A table-top test rig needs a far leg, parallel to its main base and joined to it only near the rear end. Measured from the leg's rear end, an 80 mm wide, 16 mm high cross profile butts against its side from 0 to 80 mm, with two M6 tie screws coming through at 20 and 60 mm, 8 mm above the underside; a plate lies level over profile and leg, and is held to the leg at 10 and 70 mm by M6 screws from above. Rubber feet 12 mm across go under it at 12 and 358 mm, the front one carrying up to 40 N in a dry laboratory, and one leg is needed a year.

The leg is a cantilever: its front foot stands 278 mm beyond the cross profile. The plate on top fixes the height at 16 mm, so I take 16 mm square bar in 6063-T6, sawn to 370 mm, which leaves 6 mm beyond the rim of each foot.

At the rearmost point that can bend, the vertical M6 hole 70 mm from the rear, 10 mm of width remains. The stress there is 40 N × 288 mm / 427 mm³ = 27 MPa, far below yield. The front foot gives about 0.8 mm under the full 40 N.

The tie screws pass through 6.6 mm holes at mid-height and bear on the outer side. The plate's screws get M6 threads right through the bar, so no nuts are needed underneath. Horizontal and vertical holes are 10 mm apart along the bar, which leaves 3.7 mm of metal between them.

The model, in CadQuery:

```python
"""Outrigger. The base frame's far leg; the rig's measuring head comes down between it and the main base.

x runs toward the rear from the leg's middle, so its rear end is at x = 185; y runs from mid-width toward the outer side, z up from the underside.
The constants ending in _X and _Y, BASE_SIDE and OUTRIGGER_POINTS count from the rig's origin instead; there the leg's middle is at x = 50, y = 166.
"""

import cadquery as cq

CLEAR = {2.5: 2.9, 3: 3.4, 4: 4.5, 5: 5.5, 6: 6.6}  # ISO 273 medium
BASE_W = 80
BASE_H = 16
BASE_Y = -7
SLOT_PITCH = 40
CROSS_W = 80
CROSS_X = 195
BASE_SIDE = BASE_Y + BASE_W / 2
CROSS_PROFILE_L = 125
OUTRIGGER_L, OUTRIGGER_W, OUTRIGGER_BOLTS = 370, 16, 60
OUTRIGGER_X, OUTRIGGER_Y = CROSS_X + CROSS_W / 2 - OUTRIGGER_L / 2, BASE_SIDE + CROSS_PROFILE_L + OUTRIGGER_W / 2
TIE_X = [CROSS_X - SLOT_PITCH / 2, CROSS_X + SLOT_PITCH / 2]
OUTRIGGER_POINTS = [(CROSS_X + s * OUTRIGGER_BOLTS / 2, OUTRIGGER_Y) for s in (-1, 1)]

result = (
    cq.Workplane("XY")
    .box(OUTRIGGER_L, OUTRIGGER_W, BASE_H, centered=(True, True, False))
    .faces("<Y")
    .workplane(origin=(0, -OUTRIGGER_W / 2, BASE_H / 2))
    .pushPoints([(x - OUTRIGGER_X, 0) for x in TIE_X])
    .hole(CLEAR[6])
    .faces(">Z")
    .workplane(origin=(0, 0, BASE_H))
    .pushPoints([(x - OUTRIGGER_X, y - OUTRIGGER_Y) for x, y in OUTRIGGER_POINTS])
    .hole(6)  # M6
)
```
